- Stands a small circuit board on edge on a rail, so that the wearer of a powered claw can turn its speed knob.
- Board: 34.8 mm square, 1.6 mm thick, lower edge 2 mm above the rail. Its two lower 3.6 mm holes are 26 mm apart and 6.4 mm above the rail. Screws: 6-32, 7.9 mm long.
- Rail: 2.5 mm thick, with two 3.6 mm holes on a line parallel to the board. Measured from the board's middle, they lie 2.58 mm to one side and 8.58 mm to the other. 6-32 screws, 9.5 mm long, come from below.
- The potentiometer on the board overhangs the mount from 13.4 mm up.
- Allow for a 20 N push on the knob, 21.4 mm above the rail.
- A single piece is needed each year.

For one piece, a plain block with four threaded holes is the least work: 6061 bar, milled to 34.8 × 8 × 11 mm. It is as long as the board, so the board's lower edge is backed over its full width.

Two 6-32 threads run up through the block for the rail screws, which reach 7 mm into it. Two more run across it, 6.4 mm up and 26 mm apart, and take 6.3 mm of the board's screws. All four go right through, so there is no blind depth to watch. The nearest pair of crossing holes still has 0.9 mm of metal between.

The 11 mm height leaves 2.4 mm under the potentiometer. A 20 N push on the knob makes 20 × 21.4 = 428 N mm. Over half the 8 mm foot that is 107 N, shared by two steel screws, so the foot needs no flange.

CAD program (OpenSCAD, mm):

```openscad
// Dial mount. Holds the dial board on edge on the upper rail.

$fn = 96;

PITCH = 19.05;
WIDE_SQ = PITCH * sqrt(0.5);
INSET = PITCH - WIDE_SQ;  // half the distance between the rail's two holes
NO6 = 3.5;
DIAL = 34.8;
X_DIAL = 263.7;
DIAL_LIFT = 2;
DIAL_HOLE = 13;
DIAL_MOUNT = [34.8, 8, 11];
DIAL_FEET = [14 * PITCH - INSET - X_DIAL, 14 * PITCH + INSET - X_DIAL];
DIAL_SCREW_Z = DIAL_LIFT + DIAL / 2 - DIAL_HOLE;
eps = 0.01;

module mount() {
    difference() {
        translate([-DIAL_MOUNT[0] / 2, -DIAL_MOUNT[1] / 2, 0])
            cube(DIAL_MOUNT);

        for (x = DIAL_FEET)
            translate([x, 0, -eps])
                cylinder(d = NO6, h = DIAL_MOUNT[2] + 2 * eps);

        for (s = [1, -1])
            translate([s * DIAL_HOLE, 0, DIAL_SCREW_Z])
                rotate([90, 0, 0])
                    cylinder(d = NO6, h = DIAL_MOUNT[1] + 2 * eps, center = true);
    }
}

mount();
```
